In a hand-cranked noodle machine, a scraper peels the dough sheet off a roller. This part takes the sheet from the scraper and leads it to the slitting rolls below.

- Datum: the middle of the rear face of a horizontal flat bar. The face is upright, 15 mm high, with M3 threads at the middle and 55 mm to each side.
- The scraper, a 0.3 mm strip 149 mm wide, is held by the same three screws and lies over this part. It ends 7 mm below the datum.
- The slitting nip is 18 mm behind and 49 mm below the datum, between two 24 mm rolls.
- The cutter slides out underneath: stay less than 30 mm below the datum.
- The side frames are 163 mm apart.
- Load: the sheet's own weight.
- Wet dough touches it. It is wiped and oiled, never washed.
- 20,000 a year.

The sheet only has to be turned backward, so one bend in a thin strip is enough. I use 0.6 mm stainless 304, pierced, blanked and bent in the press: it suits dough and needs no coating.

The flat part is 15 mm high and covers the bar's face, with three 3.4 mm holes for the M3 screws. The scraper lies on top and ends above the bend, so the sheet steps down onto the guide and can't catch on its top edge.

Below the bar the strip bends 35 degrees backward at 1.5 mm inside radius and runs on for 21 mm. Its tip is then 26 mm below the datum, clear of the cutter's path, and about 5 mm in front of the nip. The sheet leaves it pointing into the trough between the rolls. The width of 149 mm matches the scraper.

The part in CadQuery (millimetres):

```python
"""Sheet guide. It leads the sheet from the front scraper back to the cutter's nip.

x points backward, y up and z across the machine. The origin is the middle of the 6 mm thick bar, 3 mm in front of the datum.
"""

import math

import cadquery as cq

BAR_W = 15
BAR_T = 6
SCRAPER_W = 149
SCRAPER_BEND_R = 1.5
SCRAPER_SCREWS = (-55, 0, 55)
SCRAPER_HOLE_D = 3.4
GUIDE_T, GUIDE_BEND, GUIDE_L = 0.6, 35, 21


def strip_section(thick, radius, heel, legs, bend):
    """The section of a strip that lies on the bar's rear face."""
    x = BAR_T / 2
    outer = radius + thick

    def bend_point(r, angle, along=0):
        """A point at radius r of the bend, moved along the leg that leaves it there."""
        a = math.radians(angle)
        return (
            x + outer - r * math.cos(a) + along * math.sin(a),
            legs[0] - r * math.sin(a) - along * math.cos(a),
        )

    return (
        cq.Workplane("XY")
        .moveTo(x, heel)
        .lineTo(x, legs[0])
        .threePointArc(bend_point(outer, bend / 2), bend_point(outer, bend))
        .lineTo(*bend_point(outer, bend, legs[1]))
        .lineTo(*bend_point(radius, bend, legs[1]))
        .lineTo(*bend_point(radius, bend))
        .threePointArc(bend_point(radius, bend / 2), (x + thick, legs[0]))
        .lineTo(x + thick, heel)
        .close()
    )


section = strip_section(GUIDE_T, SCRAPER_BEND_R, BAR_W / 2, (-BAR_W / 2, GUIDE_L), GUIDE_BEND)

holes = (
    cq.Workplane("YZ")
    .pushPoints([(0, z) for z in SCRAPER_SCREWS])
    .circle(SCRAPER_HOLE_D / 2)
    .extrude(BAR_T)
)

result = section.extrude(SCRAPER_W / 2, both=True).cut(holes)
```
